- End fitting of a levelling rod whose length is set by turning the rod. The rod's other end has a right-hand M12 thread.
- All distances run from the centre of the ball eye.
- The eye is tapped M12 left-hand, with its mouth at 50 mm and its thread ending at 28 mm. A lock nut 6 mm thick sits against the mouth.
- A steel tube, 18 mm outside and 14 mm inside, starts at 72 mm. The joint to it is permanent.
- The fitter needs a grip for a spanner while locking the nut.
- Axial load up to 0.96 kN, in both directions.
- 600 a year, two to each robot.

The left-hand thread makes the rod a turnbuckle: with 1.75 mm pitch at both ends, one turn changes the length by 3.5 mm.

The stud starts 32 mm from the ball, so 18 mm of thread sits in the eye, one and a half diameters, with 4 mm left before the eye's thread ends. The threaded length is 30 mm, the last 4 mm of it a relief 9.4 mm across. That is the weakest section: 960 N on 69 mm² is 14 MPa, so S355 is plenty, and it brazes well.

Behind the thread comes a collar 10 mm long and 18 mm across, flush with the tube, with two flats 16 mm apart for the spanner. A plug 13.85 mm across enters the tube by 20 mm and leaves a gap for silver solder. Everything but the flats is turned from bar.

CAD program (CadQuery, mm):

```python
"""Left-hand stud. Its threaded tip lies on z = 0, 32 mm from the centre of the ball eye, and z runs toward the tube."""

import cadquery as cq

EYE_THREAD = 12
ROD_D = 18
ROD_WALL = 2
STUD_THREAD = 30
STUD_COLLAR = 10
STUD_PLUG = 20

STUD_FLATS = 16
THREAD_RELIEF = (9.4, 4)
STUD_PLUG_D = ROD_D - 2 * ROD_WALL - 0.15

r, neck, collar, plug = EYE_THREAD / 2, THREAD_RELIEF[0] / 2, STUD_THREAD + STUD_COLLAR, STUD_PLUG_D / 2
stud = (
    cq.Workplane("XZ")
    .polyline([
        (0, 0), (r - 1.2, 0), (r, 1.2),
        (r, STUD_THREAD - THREAD_RELIEF[1]), (neck, STUD_THREAD - THREAD_RELIEF[1]), (neck, STUD_THREAD),
        (ROD_D / 2 - 1, STUD_THREAD), (ROD_D / 2, STUD_THREAD + 1), (ROD_D / 2, collar),
        (plug, collar), (plug, collar + STUD_PLUG - 1), (plug - 1, collar + STUD_PLUG), (0, collar + STUD_PLUG),
    ])
    .close()
    .revolve(360, (0, 0), (0, 1))
    .intersect(cq.Workplane("XY").box(2 * ROD_D, STUD_FLATS, 200))
)

result = stud
```
